We need the door half of a cabinet hinge, 500,000 a year, antique brass colour, for dry rooms. Heights and depths are from the pin axis, lengths from the middle.

The door's back is 6.8 mm behind the axis; its edge is 3.3 mm up, eased by 1 mm, with 25 mm of frame above. Two 3.5 mm screws hold it, with 7 mm, 90° heads, flush.

The fixed leaf lies 1.8 to 3 mm up and is 50 mm long. Its slot is 22 mm wide and runs 11.8 mm back. Round its 6 mm barrel the gap widens to 27 mm, as far as stop faces 210° from the top, over the front. Shut, this part rests on that leaf, square to it; it opens 95° to the stops.

3.45 mm pins enter from both ends.

Loads, each with a factor of 1.5: 0.7 N m at the stop; or 40 N along the pin with 20 N across.

The slot sets most of this part. A neck 21.7 mm wide leaves 0.3 mm of end play, and 1.2 mm sheet lies level with the fixed leaf. Bending at the stop is 700 / (21.7 × 1.2² / 6) = 134 MPa; DC01 steel, taken at 210 MPa, gives a factor of 1.56.

A progressive die cuts a T-shaped blank, curls the stem to a 3.6 mm bore and bends it up at an inside radius of 0.9 mm. Plating follows.

The knuckle has 2.5 mm lugs, 26.7 mm overall in the 27 mm gap. They end at 210 − 95 = 115°, so they meet the stops at full opening.

The upright plate is 50 mm long, so its wings reach past the slot and land on the fixed leaf. Notches 1.2 mm wide beside the bend keep the wings flat. The plate ends 24 mm up, within the frame. Its screws sit 16 mm up, 12.7 mm from the door's edge, in seats cut after pressing.

The model, in CadQuery:

```python
"""Cranked leaf."""

import cadquery as cq

SHEET = 1.2
LENGTH = 50
CORNER_R = 6.5
PUNCH_R = 0.2            # corners of the slot, the lugs and their stops
BORE_R = 1.8
BARREL_R = BORE_R + SHEET
CURL = 300               # degrees; the knuckles close just under the leaf
HOLE_PITCH = 34
HOLE_D = 4.8
SINK_D = 7               # a wider seat would cut through the sheet
SINK_ANGLE = 90          # the 7 mm head of a 3.5 mm countersunk wood screw lies flush in it
SLOT_LENGTH = 22
LUG_WIDTH = 2.5
STOP_START = 210         # degrees round the curl, where the gap narrows again to stop the lugs
END_PLAY = 0.3           # both joints together
NECK_LENGTH = SLOT_LENGTH - END_PLAY
CRANK_X = 8              # countersunk face of the upright plate
CRANK_R = 0.9            # inside of the bend, which lies along the grain of the strip
BEND_X = CRANK_X - SHEET - CRANK_R
BEND_Z = BARREL_R + CRANK_R
PLATE_TOP = 24
PLATE_HOLE_Z = 16
RELIEF = SHEET           # width of the notch on each side of the bend
OPENING = 95             # degrees from shut to the stop
LUG_START = 20           # degrees round the curl
LUG_END = STOP_START - OPENING   # butts face to face on the stop of the outer knuckle

# Centre knuckle and its stop lugs
knuckle = (
    cq.Workplane("YZ")
    .moveTo(0, BORE_R + SHEET / 2)
    .rect(NECK_LENGTH, SHEET)
    .revolve(CURL, (0, 0), (-1, 0))
)
lugs = (
    cq.Workplane("YZ")
    .moveTo(0, BORE_R + SHEET / 2)
    .rect(NECK_LENGTH + 2 * LUG_WIDTH, SHEET)
    .revolve(LUG_END - LUG_START, (0, 0), (-1, 0))
    .rotate((0, 0, 0), (0, -1, 0), LUG_START)
)
# The lugs' corners run through the sheet, on the far side of the pin from the leaf
knuckle = (
    knuckle.union(lugs)
    .edges("%LINE")
    .edges("not |Y")
    .filter(lambda e: e.Center().x < -0.1)
    .fillet(PUNCH_R)
)

# Neck and crank
neck = (
    cq.Workplane("YZ")
    .moveTo(0, BORE_R + SHEET / 2)
    .rect(NECK_LENGTH, SHEET)
    .extrude(BEND_X)
)
crank = (
    cq.Workplane("YZ", origin=(BEND_X, 0, BEND_Z))
    .moveTo(0, -CRANK_R - SHEET / 2)
    .rect(NECK_LENGTH, SHEET)
    .revolve(90, (0, 0), (-1, 0))
)

# Upright plate; its wings reach down to the flat leaf
neck_y = NECK_LENGTH / 2
wing_y = neck_y + RELIEF
plate = (
    cq.Workplane("YZ", origin=(CRANK_X, 0, 0))
    .moveTo(-LENGTH / 2, BARREL_R)
    .lineTo(-wing_y, BARREL_R)
    .lineTo(-wing_y, BEND_Z)
    .threePointArc((-neck_y - RELIEF / 2, BEND_Z + RELIEF / 2), (-neck_y, BEND_Z))
    .lineTo(neck_y, BEND_Z)
    .threePointArc((neck_y + RELIEF / 2, BEND_Z + RELIEF / 2), (wing_y, BEND_Z))
    .lineTo(wing_y, BARREL_R)
    .lineTo(LENGTH / 2, BARREL_R)
    .lineTo(LENGTH / 2, PLATE_TOP)
    .lineTo(-LENGTH / 2, PLATE_TOP)
    .close()
    .extrude(-SHEET)
    .edges("|X")
    .edges(">Z")
    .fillet(CORNER_R)
)

# Screw seats
plate = (
    plate.faces(">X")
    .workplane(origin=(CRANK_X, 0, PLATE_HOLE_Z))
    .rarray(HOLE_PITCH, 1, 2, 1)
    .cskHole(HOLE_D, SINK_D, SINK_ANGLE)
)

result = knuckle.union(neck).union(crank).union(plate)
```
